Plates must not slide when a serving robot brakes hard, at up to 2.5 m/s², nor rattle while it rolls. A loose mat on each of its three trays is to see to that; 4,500 a year. It lies in a recess 408 x 380 mm with corners of 45 mm radius. The recess has a 7.5 mm rim, which drops to 3.5 mm at the corners so that spills can be wiped out. Dishes may be hot, wet or greasy underneath, and staff lift the mat out to wash it every day.

Braking at 2.5 m/s² asks a friction of 2.5/9.81 = 0.25 under the plates, which dry silicone exceeds easily. Under a greasy plate it may not, for the ribs drain water but not a film of grease. This is still to be tried: before the mould is cut, a greasy plate must stay put on a ribbed sample tilted by 15 degrees, which asks 0.27. Silicone also stands hot dishes and daily washing, and it is pressed in a simple two-part mould.

The sheet is 1.6 mm thick, enough to lie flat by its own weight without glue. It is 3 mm smaller than the recess on every side, 402 x 374 mm with corners of 42 mm radius, so that it drops in every day. Moulded silicone of this length varies by about 0.5%, or 2 mm, and when it comes from the wash 30 degrees warmer than the tray it has grown by 402 x 0.0003 x 30 = 3.6 mm: 5.6 mm in all, against 6 mm of play. With only 0.8 mm on every side, such a mat would be about 4 mm too wide for the recess and would buckle.

A wet plate could float on a smooth mat. Twenty-four ribs, 1.2 mm high and 16 mm apart, lift it clear and let liquid run away between them, fore and aft. Each rib is 9 mm wide at the foot and 3 mm at the crest, and these soft flanks leave no sharp groove for food to stick in. The ribs end short of the edge, sooner near the corners. In all the mat is 2.8 mm high and stays below the lowest part of the rim.

The part in CadQuery (millimetres):

```python
"""Tray mat."""

import cadquery as cq

MAT_T = 1.6
MAT_RIB = (9, 1.2)
MAT_PLAY = 3   # to the recess on every side: silicone varies in the mould and grows in the wash
RIB_PITCH = 16
TRAY_W = 414
TRAY_FRONT = -141
TRAY_REAR = 245
TRAY_R = 48
TRAY_WALL = 2.5
TRAY_L, TRAY_Y = TRAY_REAR - TRAY_FRONT, (TRAY_REAR + TRAY_FRONT) / 2

inset = TRAY_WALL + 0.4 + MAT_PLAY   # the tray's wall is 0.4 thicker at the recess's floor
width = TRAY_W - 8
y0 = TRAY_FRONT + 2
y1 = TRAY_REAR - 2

w, h = MAT_RIB
mat = (
    cq.Workplane("XY", origin=(0, TRAY_Y, 0))
    .rect(TRAY_W - 2 * inset, TRAY_L - 2 * inset)
    .extrude(MAT_T)
    .edges("|Z")
    .fillet(TRAY_R - inset)
)
count = int((width - 24) // RIB_PITCH) + 1
for k in range(count):
    x = (k - (count - 1) / 2) * RIB_PITCH
    short = 12 + max(0, abs(x) - width / 2 + 36) * 0.7
    rib = (
        cq.Workplane("XY", origin=(x, (y0 + y1) / 2, MAT_T))
        .slot2D(y1 - y0 - 2 * short, w, 90)
        .extrude(h, taper=68)
    )
    mat = mat.union(rib)

result = mat
```
